Inside a wall-hung guard, this part carries a hot resistor element and screens the terminals below from it. Datum: wall, centre line (x), guard's underside (z = 0).

- Element bracket: front face 21 from the wall, M3 screw at x = 0, z = 87.5. The element starts at z = 96 and weighs 0.5 kg.
- Sides: one 3.2 mm rivet each, 13 from the wall, z = 84. This part fits between the cover (91 inside) and the back panel's lips (88.2 outside).
- The cover's front inner face is 93 from the wall; its air slots start at z = 80.
- The terminal plate below reaches z = 62.
- Two power leads come down near the front, right of centre, through a grommet for a 12 mm hole. Switch and earth leads come down behind, at the left.
- Three P-clips, each with a 3.2 mm rivet 9.5 mm beside its bundle: one for the power leads below the screen, two for the others, above and below it.

One folded piece of 1 mm galvanised steel does all these jobs. An upright web takes the bracket's screw. It ends at z = 94, 2 mm under the element. Tabs fold back from it, 90.6 over their outsides, and slip between cover and back panel, so each side rivet catches all three sheets.

From the web's foot a shelf runs forward at z = 72, 10 mm above the terminal plate and 7 mm below the air slots, so the draught passes over it. It stops 2 mm short of the cover.

The grommet hole is at x = 15, 81 from the wall. A 19 mm lip folded down at the shelf's front gives the power leads' clip a face just below it. The other two clips are riveted to web and shelf, with their bundle at x = -33, well away from the power leads. The shelf also has a 6.5 mm hole under the element, and the web two slots of 2.5 x 10 mm. Laser and brake make it.

The model, in build123d:

```python
"""Support. Its web carries the element's foot; its shelf screens the terminal bay, and has a lip for a clip.

The wall is y = 0 and the front looks to -y. The part's z = 0 is the shelf's underside, 72 above the guard's underside.
SHELF_Z and FOOT_BOLT_Z are heights from a level 24 below the guard's underside.
"""

from build123d import *

T, BEND_R = 1, 1  # galvanised sheet, inside radius of its bends
SETBACK = T + BEND_R
WIDTH = 93
FIT = 0.2  # play a side between the nested channels; the rivets draw it shut
INNER_W = WIDTH - 2 * (T + FIT)
FLAT_W = INNER_W - 2 * SETBACK
RIVET_HOLE = 3.4
SIDE_RIVET_Y = -13
M3_HOLE = 3.4
CASE_D = 30
CASE_Y = -36
CASE_BACK = CASE_Y + CASE_D / 2
SHELF_Z, SHELF_Y, WEB_Y, WEB_H, SUPPORT_RIVET_UP, FOOT_BOLT_Z = 96, -91, CASE_BACK - T, 22, 12, 111.5
TAB_Y = -3
AIR_HOLE, WEB_SLOT, WEB_SLOT_X, WEB_SLOT_UP = 6.5, (2.5, 10), 29.5, 13.5
GROMMET_AT = (15, -81)
GROMMET_HOLE = 12
CLIP_REACH = 9.5
LOOM_X, WEB_CLIP_UP, SHELF_CLIP_Y, LIP_CLIP_DOWN, SHELF_LIP = -33, 8.5, -60, 13, 19
LOOM_RIVET_X, LIP_RIVET_X = LOOM_X + CLIP_REACH, GROMMET_AT[0] + CLIP_REACH


def folded(*corners, thickness=T):
    """Section of folded sheet, from the corners of its middle line; the inside radius grows with the thickness."""
    with BuildSketch() as section:
        with BuildLine():
            FilletPolyline(*corners, radius=(BEND_R / T + 0.5) * thickness)
        trace(line_width=thickness)
    return section.sketch


def channel(width, leg, way):
    """Section of a U, by its outside sizes, with its back on the sketch's x axis."""
    x = (width - T) / 2
    return folded((-x, way * leg), (-x, way * T / 2), (x, way * T / 2), (x, way * leg))


with BuildPart() as support:
    with BuildSketch(Plane.YZ):
        add(folded((SHELF_Y + T / 2, -SHELF_LIP), (SHELF_Y + T / 2, T / 2), (WEB_Y + T / 2, T / 2), (WEB_Y + T / 2, WEB_H)))
    extrude(amount=FLAT_W / 2, both=True)
    with BuildSketch(Plane.XY.offset((WEB_H + SETBACK) / 2)):  # riveting tabs
        with Locations((0, WEB_Y)):
            add(channel(INNER_W, TAB_Y - WEB_Y, 1))
    extrude(amount=(WEB_H - SETBACK) / 2, both=True)
    with BuildSketch(Plane.XZ.offset(-WEB_Y)):
        with Locations((0, FOOT_BOLT_Z - SHELF_Z)):
            Circle(M3_HOLE / 2)
        with Locations((-WEB_SLOT_X, WEB_SLOT_UP), (WEB_SLOT_X, WEB_SLOT_UP)):
            Rectangle(*WEB_SLOT)
        with Locations((LOOM_RIVET_X, WEB_CLIP_UP)):
            Circle(RIVET_HOLE / 2)
    with BuildSketch(Plane.XZ.offset(-SHELF_Y)):
        with Locations((LIP_RIVET_X, -LIP_CLIP_DOWN)):
            Circle(RIVET_HOLE / 2)
    extrude(amount=-T, mode=Mode.SUBTRACT)
    with BuildSketch(Plane.YZ):
        with Locations((SIDE_RIVET_Y, SUPPORT_RIVET_UP)):
            Circle(RIVET_HOLE / 2)
    extrude(amount=WIDTH, both=True, mode=Mode.SUBTRACT)
    for d, places in ((AIR_HOLE, [(0, CASE_Y)]), (GROMMET_HOLE, [GROMMET_AT]), (RIVET_HOLE, [(LOOM_RIVET_X, SHELF_CLIP_Y)])):
        with Locations(places):
            Hole(d / 2)

result = support.part
```
